On a router's head, the spindle slide runs on two vertical size 20 rails in front of a flat carriage plate. Between slide and plate stand the ball screw and its supports, which reach 48 mm out from the plate. The slide's back is to be 70 mm from the plate; rail and ball block together take up 30 mm. Design the piece that fills the rest under each rail.

The rail is 400 mm long and 20 mm wide, with seven M5 screws 60 mm apart, centred on its length. The plate has matching M5 threads. The two rails are 140 mm apart, and the screw supports between them are 70 mm wide. A sensor on the plate, also between the rails, comes within 18 mm of the middle of one of them.

When the cutter is pushed sideways with 300 N, one block can press on its rail with 500 N, about 10 mm above the rail's foot. Both rails must lie in one plane. The head accelerates often, so mass counts. 300 a year.

The slide must clear the screw supports, which stand 48 mm out. Rails set straight on the plate would put it only 30 mm out. The missing height is 70 − 30 = 40 mm.

A plain bar does the job: 30 × 40 × 400 mm, as long as the rail so that it is supported to its ends. It is sawn from 6061-T6 flat bar, drilled and anodised. Each weighs 3 × 4 × 40 × 2.7 = 1.3 kg, a third of a steel one. Both seating faces are milled, because any error in height or parallelism passes straight to the rail.

The 30 mm width resists tipping. A block's 500 N acts 50 mm above the plate, giving 25 N m; about the bar's edge, 15 mm from the screws, that needs 1.7 kN of clamping. One M5 screw can supply that. The inner edges still clear the screw supports by 20 mm, and the sensor by 18 − 15 = 3 mm, so the bar can't grow much wider on that side.

Seven 5.5 mm holes go right through, so each long screw clamps rail and riser to the carriage together.

The part in build123d (millimetres):

```python
"""Rail riser, drawn lying down: z = 0 is its seat on the carriage plate, and y runs along the rail."""

from build123d import *

RIGHT = (1, 0, 0)
FRONT = (0, 1, 0)
UP = (0, 0, 1)
CUT = Mode.SUBTRACT
CLEAR = {3: 3.4, 4: 4.5, 5: 5.5, 6: 6.6, 8: 9, 10: 11}  # clearance holes


def pair(reach, about=0):
    return (about - reach, about + reach)


def row(first, step, count):
    return tuple(first + step * k for k in range(count))


def grid(xs, ys, zs):
    """Every point of these coordinates; each is one number or several."""
    xs, ys, zs = (v if isinstance(v, (tuple, list)) else (v,) for v in (xs, ys, zs))
    return [(x, y, z) for x in xs for y in ys for z in zs]


RAIL_PITCH = 60
RISER = (30, 40)
Z_RAIL_LENGTH = 400


def frame(at, z=UP, x=None):
    """A place whose z axis points along z."""
    x = x or (RIGHT if abs(Vector(z).X) < 0.99 else FRONT)
    return Location(Plane(origin=at, x_dir=x, z_dir=z))


def block(x, y, z, mode=Mode.ADD):
    with Locations((min(x), min(y), min(z))):
        Box(abs(x[1] - x[0]), abs(y[1] - y[0]), abs(z[1] - z[0]), align=Align.MIN, mode=mode)


def rods(points, way, d, length, mode=Mode.ADD):
    with Locations(*[frame(p, way) for p in points]):
        Cylinder(d / 2, length, align=(Align.CENTER, Align.CENTER, Align.MIN), mode=mode)


def holes(points, way, d, depth, sink=None):
    """Holes that enter at the points; sink is a counterbore's diameter and depth."""
    rods(points, way, d, depth, CUT)
    if sink:
        rods(points, way, *sink, CUT)


def outline(points):
    """A face through (u, v) or (u, v, corner radius)."""
    with BuildSketch(mode=Mode.PRIVATE) as sketch:
        Polygon(*[p[:2] for p in points], align=None)
        for u, v, radius in (p for p in points if len(p) == 3):
            fillet(sketch.vertices().sort_by_distance((u, v, 0))[0], radius)
    return sketch.sketch


def rounded(u, v, radius):
    return [(u[0], v[0], radius), (u[1], v[0], radius), (u[1], v[1], radius), (u[0], v[1], radius)]


def prism(axis, ends, shape, mode=Mode.ADD):
    """Extrudes an outline along an axis; its coordinates are (y, z), (x, z) or (x, y)."""
    plane = {"x": Plane.YZ.offset(min(ends)), "y": Plane.XZ.offset(-max(ends)), "z": Plane.XY.offset(min(ends))}[axis]
    extrude(plane * (outline(shape) if isinstance(shape, list) else shape), abs(ends[1] - ends[0]), dir=plane.z_dir, mode=mode)


def plate(size, radius=0):
    """A flat plate about the z axis, standing on z = 0."""
    x, y = pair(size[0] / 2), pair(size[1] / 2)
    if radius:
        prism("z", (0, size[2]), rounded(x, y, radius))
    else:
        block(x, y, (0, size[2]))


def spaced(length, pitch):
    """Evenly spaced holes about the middle of a rail or rack."""
    count = int((length - 20) // pitch) + 1
    return row(-(count - 1) * pitch / 2, pitch, count)


with BuildPart() as part:
    plate((RISER[0], Z_RAIL_LENGTH, RISER[1]))
    holes(grid(0, spaced(Z_RAIL_LENGTH, RAIL_PITCH), 0), UP, CLEAR[5], RISER[1])

result = part.part
```
